A small flap inside a dust collector's chip outlet steers chips to one drum or the other. It turns with a spindle that a lever moves from outside. This part fixes flap and lever to the spindle: two on the flap, one on the lever.

- Spindle: bright steel bar, 12 mm, zinc plated, pushed in from the side after the flap is in place.
- Flap: 3 mm steel plate, its edge 12 mm from the spindle's axis. Lever: 4 mm steel plate, also starting 12 mm from the axis.
- Torque up to 2 N m, either way, without slip.
- It must come off again with a hexagon key, and be settable at any angle.
- Chips and dust strike it all day.
- 600 a year.

Both plates start 12 mm from the axis, so a round boss of 24 mm meets them exactly, and one part does for flap and lever. It is turned from mild steel bar, 16 mm long, which gives each plate a weld of that length.

The bore is 12.3 mm. The spindle has to slide through two of them in line after plating and welding, and 0.3 mm allows for that.

A screw holds it at any angle, which a cross pin would not. The wall is (24 − 12.3) / 2 = 5.85 mm, nearly six turns of an M6 thread, tapped through one side at mid-length. Torque of 2 N m at the spindle's 6 mm radius is 333 N of grip, which a tightened M6 screw supplies with a wide margin.

After welding, boss and plate are zinc plated together, as paint would fill the bore and soon wear off under the chips.

The model, in FreeCAD:

```python
"""Flap boss."""

import FreeCAD as App
import Part
from FreeCAD import Vector

SPINDLE_D = 12
BOSS_D = 24
BOSS_L = 16
BOSS_BORE = SPINDLE_D + 0.3

hole = 6

boss = Part.makeCylinder(BOSS_D / 2, BOSS_L).cut(
    Part.makeCylinder(BOSS_BORE / 2, BOSS_L)
)

radial_hole = Part.makeCylinder(
    hole / 2, BOSS_D, Vector(0, 0, BOSS_L / 2), Vector(1, 0, 0)
)

result = boss.cut(radial_hole)
Part.show(result)
```
